A lifting frame of 40 mm square tube comes down over trays of parts. Once it has landed, the tray's rim lies 81 mm under the frame's underside. Parts up to 40 mm above the rim must pass untouched. Anything higher must meet a solid buffer before it reaches the tubes and hoses. I need that buffer for the frame's rear member. Two M6 rivet nuts are set in its underside, 300 mm apart about the middle, with heads 1.5 mm thick. Corner pads leave 420 mm free between them. Every kilogram here is carried at the end of a two-metre arm. Oily parts, indoor use, 60 a year.

The height follows from the tray. A bar 35 thick on the 1.5 mm nut heads reaches 36.5 below the frame, which leaves 44.5 mm above the rim for parts.

I saw it from 60 x 35 aluminium flat bar. At 410 mm long it weighs 2.3 kg, against 6.8 in steel, and it clears the corner pads by 5 mm at each end. The 60 mm width overhangs the tube by 10 on both sides, so a part that comes up slightly off line still meets the bar first.

Two 6.6 holes, 300 apart, take the M6 screws from below. Their counterbores are 11 wide and 16 deep, which puts the heads 10 mm inside the bar where no part can strike them. The edges round the top and the underside are chamfered 0.5. The four upright edges at the sawn ends are drawn sharp and must be broken with a file before the bar is painted.

The part in CadQuery (millimetres):

```python
"""Back rest bar. Its underside, toward the tray, lies on z = 0; its top, on z = 35, meets the rivet nuts' heads, 1.5 under the frame."""

import cadquery as cq

BACK_REST_L = 410
REST_W = 60
REST_H = 35
REST_SCREW_X = 150
REST_SINK = (11, 16)
METRIC = {3: (0.5, 2.5, 3.4, 5.5, 2.5, 5.5, 2.4), 4: (0.7, 3.3, 4.5, 7, 3, 7, 3.2), 5: (0.8, 4.2, 5.5, 8.5, 4, 8, 4.7), 6: (1, 5, 6.6, 10, 5, 10, 5.2),
          8: (1.25, 6.8, 9, 13, 6, 13, 6.8), 10: (1.5, 8.5, 11, 16, 8, 16, 8.4), 12: (1.75, 10.2, 13.5, 18, 10, 18, 10.8), 14: (2, 12, 15.5, 21, 12, 21, 12.8),
          16: (2, 14, 17.5, 24, 14, 24, 14.8), 20: (2.5, 17.5, 22, 30, 17, 30, 18)}
CLEAR = {d: row[2] for d, row in METRIC.items()}
EDGE = 0.5  # the chamfer round plates that are too large to tumble
SIDES = (-1, 1)

length = BACK_REST_L

# keeps the frame off what lies high in the tray
bar = (
    cq.Workplane("XY")
    .box(length, REST_W, REST_H, centered=(True, True, False))
    .faces("|Z")
    .edges()
    .chamfer(EDGE)
    .faces("<Z")
    .workplane(origin=(0, 0, 0))
    .pushPoints([(s * REST_SCREW_X, 0) for s in SIDES])
    .cboreHole(CLEAR[6], REST_SINK[0], REST_SINK[1])
)

result = bar
```
